- Turns an actuator's lead screw: 2.04 N m at rating, 2.6 N m at peak, 142 rpm, both ways.
- It also lies in the thrust path: when the rod pulls, up to 1,900 N passes from a nut on the screw, through this gear, to the bearing's inner ring.
- Datum: the bearing's rear face; distances to the rear.
- Screw: 7.97 mm, one flat 3.1 mm from the axis, M8 x 1 thread; the nut is 13 mm over flats, 4 mm high, tightened to 6 N m with a socket.
- Inner ring: 12.5 mm outside. A circlip round it leaves 14.6 mm free.
- Driving pinion: 11 teeth, module 0.7, shift +0.4, axis 16.8 mm away, from 7.7 to 14.8 mm. Ratio 3.36.
- From 14.8 mm on, another wheel sweeps to within 4.7 mm of the screw's axis.
- 50,000 needed yearly.

The neighbouring wheel leaves no room for a nut behind this gear. The nut therefore sinks into a recess 4 mm deep and 19 mm wide, which leaves space for the socket and a 2.3 mm rim under the teeth.

From the recess a hub runs to the bearing. It is 12 mm across, so it presses only on the inner ring and passes inside the circlip. Nut, hub and ring form one straight column for the pull.

There are 37 teeth of module 0.7, 6 mm wide. The tooth force is 2.04 / 0.01295 = 158 N, roughly 105 MPa, so the gear is hardened sintered steel. Pressing also forms the recess and the flat in the bore, which saves a broached keyway.

The bore has 0.1 mm of play on the screw, and the flat 0.05 mm, so the gear slides on by hand. The 0.5 mm fillets ease the corners at hub and recess.

The part in build123d (millimetres):

```python
"""Output gear. Its hub bears on the bearing's inner ring, and the nut on the floor of its recess.
z = 0 is the gear's rear face, 14.2 mm behind the bearing, and z runs toward the bearing. BEARING_Z and OUTPUT_Z are levels from the gearbox's rear face."""

import math
from build123d import *

BEARING_Z = 23.5
GEAR_NUT_H = 4
GEAR_SEAT_D, GEAR_FLAT = 7.97, 3.1  # one flat drives the screw
STAGE_3 = (0.7, 11, 37)
SHIFT, BACKLASH = 0.4, 0.1
OUTPUT_Z, OUTPUT_W, OUTPUT_HUB_D, OUTPUT_PLAY = 9.3, 6, 12, 0.1
OUTPUT_RECESS_D = 19  # sinks the nut, with room for its socket
OUTPUT_L = BEARING_Z - OUTPUT_Z
UP = (Align.CENTER, Align.CENTER, Align.MIN)


def polar(r, angle, x=0):
    return x + r * math.cos(math.radians(angle)), r * math.sin(math.radians(angle))


def gear_outline(module, teeth, pinion):
    """Involute teeth of 20 degrees, two arcs to a flank, with round roots. Pinions are shifted out; wheels are shifted in and carry the backlash."""
    shift, play = (SHIFT, 0) if pinion else (-SHIFT, BACKLASH)
    pressure, pitch = math.radians(20), module * teeth / 2
    base, tip, root = pitch * math.cos(pressure), pitch + module * (1 + shift), pitch - module * (1.25 - shift)
    foot = root + module / 4

    def half_tooth(r):
        roll = math.acos(min(base / r, 1))
        return math.degrees((module * (math.pi / 2 + 2 * shift * math.tan(pressure)) - play) / (2 * pitch) + math.tan(pressure) - pressure - math.tan(roll) + roll)

    radii = [foot + (tip - foot) * k / 4 for k in range(5)]
    with BuildSketch() as outline:
        with BuildLine():
            for k in range(teeth):
                middle, step = k * 360 / teeth, 360 / teeth
                rising = [polar(r, middle - half_tooth(r)) for r in radii]
                falling = [polar(r, middle + half_tooth(r)) for r in reversed(radii)]
                tooth = [*rising, polar(tip, middle), *falling, polar(root, middle + step / 2), polar(foot, middle + step - half_tooth(foot))]
                for start in range(0, len(tooth) - 1, 2):
                    ThreePointArc(*tooth[start:start + 3])
        make_face()
    return outline.sketch


def round_edge(part, d, z):
    """The part's round edge of this diameter at this level."""
    return [e for e in part.edges().filter_by(GeomType.CIRCLE) if abs(2 * e.radius - d) < 1e-3 and abs(e.arc_center.Z - z) < 1e-3]


def output_bore_outline():
    """The bore with its flat."""
    r = (GEAR_SEAT_D + OUTPUT_PLAY) / 2
    with BuildSketch() as outline:
        Circle(r)
        with Locations((GEAR_FLAT + OUTPUT_PLAY / 2, 0)):
            Rectangle(r, 2 * r, align=(Align.MIN, Align.CENTER), mode=Mode.SUBTRACT)
    return outline.sketch


with BuildPart() as gear:
    extrude(gear_outline(STAGE_3[0], STAGE_3[2], False), OUTPUT_W)
    Cylinder(OUTPUT_HUB_D / 2, OUTPUT_L, align=UP)
    Cylinder(OUTPUT_RECESS_D / 2, GEAR_NUT_H, align=UP, mode=Mode.SUBTRACT)
    fillet(round_edge(gear, OUTPUT_HUB_D, OUTPUT_W) + round_edge(gear, OUTPUT_RECESS_D, GEAR_NUT_H), 0.5)
    extrude(output_bore_outline(), OUTPUT_L, mode=Mode.SUBTRACT)
    chamfer(gear.faces().sort_by(Axis.Z)[-1].inner_wires()[0].edges(), 0.3)

result = gear.part
```
